A grapple jaw hangs on a 29.75 mm pin, and at each side something must carry the pin between the jaw's side plate and the head's bearing. Datum is the face toward the bearing, where a 42 mm shim runs. The side plate is 8 mm thick with its outer face 42.5 mm from the datum; a flat flag and bolt lie against that outer face, so nothing may stand proud. A 6 mm web from the jaw's cross tube grips the part between 6 and 12 mm from the datum. Worst radial load is 52 kN, and on one side the pin reaches only 27.5 mm in, its 1 mm end chamfer included. Bores in a welded jaw line up within 0.2 mm. 400 a year.

The side plate is more than 30 mm from the bearing, so the load needs a stiff sleeve held at both ends: by the plate outside and the web near the bearing. I turn it from S355 tube, 55 mm across, which fully backs the 42 mm shim.

For the last 8 mm it steps down to a 45 mm spigot that passes through the side plate. The step seats on the plate's inner face and so fixes the distance to the thrust face. A 3 mm chamfer on the spigot's end takes a weld that can be dressed flush under the flag.

The bore is 30 mm, giving the pin 0.25 mm of play, more than the 0.2 mm the jigs may be out. On the short side the chamfers on pin and bore leave 25.5 mm bearing, and the pin presses with 52 kN / (29.75 × 25.5) = 69 MPa, which plain steel carries, as pin and boss turn together.

The model, in build123d:

```python
"""Outer boss."""

from build123d import *

PIN_D = 30
END_PLAY = 0.5  # at each thrust face, once its shim is in
SHIM_T = 2
LEAD_IN = 1
FLUSH_WELD = 3  # chamfer for a weld that is dressed flush
BUSH_FLANGE = 4
HEAD_DEPTH = 240
HEAD_BOSS_RIM = 6
OUTER_WIDTH = 350
CHEEK_T = 8
JAW_BOSS_D, JAW_SPIGOT_D = 55, 45
UP = (Align.CENTER, Align.CENTER, Align.MIN)


def rims(part, *diameters):
    """The circular edges of these diameters at the two ends of a turned piece."""
    ends = part.edges().filter_by(GeomType.CIRCLE).group_by(Axis.Z)
    return [e for e in ends[0] + ends[-1] if any(abs(2 * e.radius - d) < 0.01 for d in diameters)]


HEAD_BOSS_FACE = HEAD_DEPTH / 2 + HEAD_BOSS_RIM
SHIM_ROOM = SHIM_T + END_PLAY
JAW_BOSS_FACE = HEAD_BOSS_FACE + BUSH_FLANGE + SHIM_ROOM
width = OUTER_WIDTH

length = width / 2 - JAW_BOSS_FACE
with BuildPart() as boss:
    Cylinder(JAW_BOSS_D / 2, length - CHEEK_T, align=UP)
    Cylinder(JAW_SPIGOT_D / 2, length, align=UP)
    Hole(PIN_D / 2)
    chamfer(rims(boss, JAW_SPIGOT_D), FLUSH_WELD)
    chamfer(rims(boss, JAW_BOSS_D, PIN_D), LEAD_IN)

result = boss.part
```
